- Closes a bench panel's housing from below and carries its battery.
- Datum: middle of the housing's lower rim, z up, front −y.
- Housing opening: 134 × 100 mm, corner radius 3 mm.
- Four screw posts hang from the housing at (±61.5, ±44.5), about 6 mm across, ending at z 5. They take 2.9 mm tapping screws, 9.5 mm long, with heads 5.5 mm across; each screw needs at least 6 mm in its post.
- Two drain pipes, 7 mm across, pass through at (±25, −38).
- Battery: flat pouch, 92 × 60 × 6 mm, 82 g, centred at (16.5, 1). It needs a smooth bed with no points.
- Four stick-on feet, 10 mm across, at (±51, ±34).
- Nothing but feet and drains may stand below the rim.
- 2,000 a year.

A flat plate meets most of this list. It is moulded in ABS, 2 mm thick and 133.6 × 99.6 mm, which leaves 0.2 mm all round in the housing. The middle stays plain on both faces: the battery is taped to a smooth bed and the feet stick to a smooth underside.

The screws shape the corners. Each has a hollow boss, 9.4 mm across at its foot, that rises to z 5 and meets the housing's post. From below, a 6.2 mm recess takes the screw's head up to z 3, so it stays above the rim. The screw then passes 2 mm of plastic and has 7.5 mm left in the post. The holes are 3.2 mm, free for a 2.9 mm screw.

Two 7.4 mm holes let the drain pipes through, so spilled liquid leaves below the plate and not on it.

The model, in OpenSCAD:

```openscad
// Base floor.

$fn = 96;

WALL = 2;
DRAFT = 1;
BASE_W = 138;
DEPTH = 104;
CORNER = 5;
BOSS_IN = 7.5;
BOSS_Z = 5;
DRAINS = [for (x = [-25, 25]) [x, -38]];
DRAIN_D = 7;
eps = 0.01;

// A round boss or cored hole along z that narrows from start to end.
// Its cone runs on by eps below start, to overlap the face there.
module post(d, start, end, draft = DRAFT) {
    translate([0, 0, start - eps])
        cylinder(h = end - start + eps,
                 r1 = d / 2 + eps * tan(draft),
                 r2 = d / 2 - (end - start) * tan(draft));
}

// A block with round corners that narrows from start to end.
module slab(w, l, r, start, end, draft = DRAFT) {
    hull()
        for (x = [-1, 1], y = [-1, 1])
            translate([x * (w / 2 - r), y * (l / 2 - r), start])
                cylinder(h = end - start, r1 = r, r2 = r - (end - start) * tan(draft));
}

function corners(width, inset) =
    [for (y = [-1, 1], x = [-1, 1]) [x * (width / 2 - inset), y * (DEPTH / 2 - inset)]];

// The plate with its four screw bosses, before the drain holes are cut.
module floor_plate(width) {
    difference() {
        union() {
            slab(width - 2 * WALL - 0.4, DEPTH - 2 * WALL - 0.4, CORNER - WALL, 0, WALL);
            for (p = corners(width, BOSS_IN))
                translate(p) post(9.4, WALL, BOSS_Z);
        }
        for (p = corners(width, BOSS_IN))
            translate(p) {
                post(6.2, 0, BOSS_Z - WALL);
                translate([0, 0, -eps]) cylinder(h = BOSS_Z + 2 * eps, r = 1.6);
            }
    }
}

difference() {
    floor_plate(BASE_W);
    for (p = DRAINS)
        translate([p.x, p.y, -eps])
            cylinder(h = WALL + 2 * eps, r = DRAIN_D / 2 + 0.2);
}
```
